Between the left wheels of a robotic mower, a guard must take the rubs of walls and lawn edging before the body does. Coordinates are x from the centre line, y behind the front axle and z above the ground, in mm.

It mounts against a flat underside at z = 53, with fixing bosses at x = 217 and y = 186, 236 and 286. The body's side stands at x = 236 from z = 65 upward. A grip panel with its lower edge at z = 72, from y = 172 to 302, must stay uncovered. Ahead of y = 90 the guard stays outside x = 211, and behind y = 340 outside x = 221, to clear the wheels. It may reach x = 290 and down to z = 40. Allow 180 N from the side, outdoors, for 30,000 guards a year.

The guard should give and spring back, so I choose polypropylene, stabilised against sunlight and injection moulded with 2.4 mm walls. It is a hollow rail, open below, about 18 mm wide at its foot and reaching x = 256.5. Ten cross ribs, 25 mm apart, stop the walls from folding.

The rail stands nearly 4 mm clear of the body at z = 65, so it can bend before it touches. Its top is at z = 68 beside the grip panel, below that panel's edge, and rises to 86 at both ends, where nothing needs to be reached.

A 3 mm tab reaches inward under the mounting face, with three 4.6 mm holes for screws from below. Shared evenly, 180 N puts 60 N on each. But a straight wall meets the rail first at its widest point, near y = 136, which is 100 mm ahead of the middle screw. There 180 N puts 60 + 180 × 100 × 50 / (2 × 50²) = 240 N on the front screw. With a 4.2 mm screw, that presses on the 3 mm tab at 240 / (4.2 × 3) = 19 MPa, below polypropylene's yield of about 30 MPa. The rail's sides have 6° of draft, and everything leaves the mould vertically.

CAD program (CadQuery, mm):

```python
"""Left guard."""

import math
import cadquery as cq

WALL = 3
FLANK_X = 237
SKIRT_Z = 53
GUARD_X, GUARD_SCREWS = 256.5, [(217, 186), (217, 236), (217, 286)]


def tan(angle):
    return math.tan(math.radians(angle))


def oblong(x0, x1, y0, y1):
    return [(x0, y0), (x1, y0), (x1, y1), (x0, y1)]


def outline(points, grow=0.0, z=0.0, on="XY"):
    """A closed wire through corners (x, y, radius), set outward by grow."""
    p = [cq.Vector(q[0], q[1], 0) for q in points]
    sense = math.copysign(1, sum(a.x * b.y - b.x * a.y for a, b in zip(p, p[1:] + p[:1])))
    sketch = cq.Workplane(on).workplane(offset=z)
    for k, q in enumerate(points):
        a, b = (p[k] - p[k - 1]).normalized(), (p[(k + 1) % len(p)] - p[k]).normalized()
        turn = math.atan2(a.cross(b).z, a.dot(b))
        at = p[k] + cq.Vector(a.y + b.y, -a.x - b.x, 0) * (sense * grow / (1 + a.dot(b)))
        rounded = len(q) == 3
        r = max(q[2] + grow * math.copysign(1, turn * sense), 0.3) if rounded else 0
        reach = r * math.tan(abs(turn) / 2)
        start = at - a * reach
        sketch = sketch.lineTo(start.x, start.y) if k else sketch.moveTo(start.x, start.y)
        if rounded:
            middle = at + (b - a).normalized() * (r / math.cos(turn / 2) - r)
            end = at + b * reach
            sketch = sketch.threePointArc((middle.x, middle.y), (end.x, end.y))
    return sketch.close()


def pad(points, z0, z1, draft, grow=0.0):
    """An outline at z0, carried up to z1; it narrows on the way by its draft."""
    start = outline(points, grow, z0).val()
    end = outline(points, grow - (z1 - z0) * tan(draft), z1).val()
    return cq.Workplane(obj=cq.Solid.makeLoft([start, end], True))


def make_left_guard():
    wall, foot = 2.4, SKIRT_Z - WALL
    rail = [(229, 68, 4), (GUARD_X, 118, 70), (GUARD_X - 2, 348, 4), (FLANK_X + 1, 348, 4), (FLANK_X + 1, 122, 52), (215, 76, 4)]
    side = [(67.5, 30), (80, 85, 5), (109, 86, 5), (118, 68, 6), (301, 68, 6), (309, 86, 5), (334, 86, 5), (355, 30)]  # y, z

    pockets = pad(rail, foot, 90, 6, grow=-wall).intersect(outline(side, -wall, 200, "YZ").extrude(70))
    for y in range(96, 330, 25):
        pockets = pockets.cut(pad(oblong(200, 270, y - 0.8, y + 0.8), foot, 95, -0.5))

    guard = pad(rail, foot, 95, 6).intersect(outline(side, 0, 200, "YZ").extrude(70))
    back = guard.faces().filter(lambda f: abs(f.normalAt().x) < 1e-3 and f.normalAt().z > 0.2)
    guard = back.edges().filter(lambda e: abs(e.tangentAt(0.5).x) < 0.9).fillet(2.5)

    screws = cq.Workplane("XY", origin=(0, 0, foot)).pushPoints(GUARD_SCREWS).circle(4.6 / 2).extrude(WALL)
    return (
        guard
        .union(pad([(223, 63, 4), (228.5, 74), (218, 75), (214, 67, 3)], foot, foot + WALL, 5))
        .union(pad([(212, 172, 6), (FLANK_X + 2.5, 150), (FLANK_X + 2.5, 312), (212, 298, 6)], foot, SKIRT_Z, 5))
        .cut(pockets)
        .cut(screws)
    )


result = make_left_guard()
```
